The removable rear face of a mower's electrics box. It carries the controls and lets warm air out.

Datum: the middle of the panel, seen from behind the machine; right and up are positive.

- The opening is 560 × 201 mm. Six M5 screws hold the panel to a seat behind it, at −230, 0 and 230, each 93 mm up and down.
- Lamp at −2, 49.5, stop button at −2, −34.5 and start button at 194, −34.5: 22 mm threads.
- Charging socket at 76, 49.5: 22.6 mm body, M4 screws 40 mm apart.
- Rocker switch at 76, −34.5: body 13.8 × 29.8 mm.
- Meter at 194, 49.5: body 57.8 × 28.8 mm.
- Free for air: left of −50.
- Rain from above must not run in, and bare hands handle the edges.
- 500 a year.

Many holes and some formed vents in a flat sheet are turret-punch work: at this number, standard punches and one louvre tool do everything in one setting. The sheet is DC01, which stretches well into louvres, at 1.52 mm.

At 558 × 199 mm the panel has 1 mm of gap all round, so a coated panel drops into a coated opening. Round controls get 22.5 mm holes, the socket 23, and the snap-in switch and meter windows of 14 × 30 and 58 × 29 mm. The M5 screws have 5.5 mm holes, to forgive the welded seat.

Seven louvres lie in the free left part, each 104 mm long and 5 mm high, 17.5 mm apart. Their mouths face down, so that rain runs over them. Plain slots would be simpler, but would let it in. All cut edges are brushed; the break is drawn only on the outline and the louvres' lips, since those are the edges that a hand meets.

The part in CadQuery (millimetres):

```python
"""Panel."""

import cadquery as cq

PANEL_T = 1.52
EDGE_BREAK = 0.3  # all cut edges are brushed; drawn only on the outline and the louvres' lips
CLEAR = {3: 3.4, 4: 4.5, 5: 5.5, 6: 6.6, 8: 9, 10: 11}  # clearance holes
SIDES = (-1, 1)  # right, left: the machine's x, in which the places below are given, runs to the left
BOX_X = 300
BOX_Z = (235, 476)
BOX_RIM = 20
BOX_MID = sum(BOX_Z) / 2
PANEL_GAP = 1
PANEL_SCREWS = [(x, BOX_MID + z) for x in (-230, 0, 230) for z in (-93, 93)]
LAMP, STOP_BUTTON, START_BUTTON = (2, 405), (2, 321), (-194, 321)
SOCKET, ROCKER, METER = (-76, 405), (-76, 321), (-194, 405)
BUTTON_HOLE, SOCKET_HOLE, SOCKET_EARS, ROCKER_HOLE, METER_HOLE = 22.5, 23, 40, (14, 30), (58, 29)
LOUVRES, LOUVRE_X, LOUVRE_STEP, LOUVRE = 7, 123, 17.5, (104, 11, 5)

PANEL_SIZE = (2 * (BOX_X - BOX_RIM - PANEL_GAP), BOX_Z[1] - BOX_Z[0] - 2 * (BOX_RIM + PANEL_GAP))


def on_panel(x, z):
    """A place of the product in the panel's own plane, as seen from behind."""
    return -x, z - BOX_MID


def louvre_places():
    return [(-LOUVRE_X, (k - (LOUVRES - 1) / 2) * LOUVRE_STEP) for k in range(LOUVRES)]


def socket_screws():
    return [(SOCKET[0] + s * SOCKET_EARS / 2, SOCKET[1]) for s in SIDES]


long, wide, high = LOUVRE
ends = (
    cq.Workplane("XZ")
    .polyline([(-long / 2, 0), (long / 2, 0), (long / 2 - high - 1, high + 1), (-long / 2 + high + 1, high + 1)])
    .close()
    .extrude(wide, both=True)
)
hollow = (
    cq.Workplane("YZ")
    .polyline([(-wide / 2, 0), (wide / 2, 0), (-wide / 2, high)])
    .close()
    .extrude(long / 2, both=True)
    .intersect(ends)
)
hood = hollow.faces("<Y").edges("not <Z").chamfer(EDGE_BREAK)  # the lip

panel = (
    cq.Workplane("XY")
    .box(*PANEL_SIZE, PANEL_T, centered=(True, True, False))
    .faces("|Z")
    .edges()
    .chamfer(EDGE_BREAK)
)
for places, d in (([LAMP, STOP_BUTTON, START_BUTTON], BUTTON_HOLE), ([SOCKET], SOCKET_HOLE), (socket_screws(), CLEAR[4]), (PANEL_SCREWS, CLEAR[5])):
    panel = panel.cut(cq.Workplane("XY").pushPoints([on_panel(*p) for p in places]).circle(d / 2).extrude(PANEL_T))
for place, size in ((ROCKER, ROCKER_HOLE), (METER, METER_HOLE)):
    panel = panel.cut(cq.Workplane("XY").center(*on_panel(*place)).rect(*size).extrude(PANEL_T))
for x, y in louvre_places():
    panel = panel.union(hood.translate((x, y, PANEL_T))).cut(hollow.translate((x, y, 0)))

result = panel
```
